Behind the fryer hangs a steam muffler, a spun drum 200 mm across with a 1.2 mm wall, open toward the cabinet. We need the part that closes the drum and hangs it on the back. Kitchen staff take the muffler off by hand to wash it.

Seen from behind, with the drum's axis as datum, the cabinet has M5 threads at 68 mm left and right, 140 mm up and down: four, to use as you like. The drum's 25 mm exhaust stack rises 60 mm to the left of the axis, only 18 mm off the cabinet. Its 18 mm inlet pipe rises 100 mm to the right. Louvres start 120 mm to either side and must stay open. Drum and pipes weigh under 2 kg, plus up to 1.5 L of condensate. It is wet and hot, near 100 °C. Yearly quantity: 1,200.

One flat piece can be both lid and hanger, so I cut it by laser from 2 mm 304 stainless, with no bends. The disc is 206 mm across. That leaves a 3 mm ledge round the drum for the weld, and stays 17 mm clear of the louvres.

Three straight ears, 22 mm wide, run from the disc to the threads: two below, and one at the upper right. The upper left thread is left alone, because the stack stands in front of it and fingers couldn't turn a screw there. Three points are enough for a few kilograms.

The ears are wide enough for knurled screws with 20 mm heads, which need no tool. Their holes are 9 mm for an M5 screw. These 2 mm of play all round let a welded assembly find its threads again after each wash.

The part in FreeCAD (millimetres):

```python
"""Muffler back."""

import math

import FreeCAD as App
import Part
from FreeCAD import Vector

REAR_X = (68, 222)
REAR_ROWS = (445, 725)
MUFFLER_R = 100
MUFFLER_Z = 585
MUFFLER_SCREWS = [(-REAR_X[0], REAR_ROWS[0]), (REAR_X[0], REAR_ROWS[0]), (REAR_X[0], REAR_ROWS[1])]  # none behind the stack


def tab(x, y):
    """Tab from the middle of the disc out to a round end about the screw."""
    a = Vector(x - 11, 0, 0)
    b = Vector(x - 11, y, 0)
    tip = Vector(x, y + math.copysign(11, y), 0)
    c = Vector(x + 11, y, 0)
    d = Vector(x + 11, 0, 0)
    wire = Part.Wire([
        Part.LineSegment(a, b).toShape(),
        Part.Arc(b, tip, c).toShape(),
        Part.LineSegment(c, d).toShape(),
        Part.LineSegment(d, a).toShape(),
    ])
    return Part.Face(wire).extrude(Vector(0, 0, 2))


p = Part.makeCylinder(MUFFLER_R + 3, 2)
p = p.multiFuse([tab(x, z - MUFFLER_Z) for x, z in MUFFLER_SCREWS]).removeSplitter()

for x, z in MUFFLER_SCREWS:
    p = p.cut(Part.makeCylinder(9 / 2, 4, Vector(x, z - MUFFLER_Z, -1)))

result = p
Part.show(result)
```
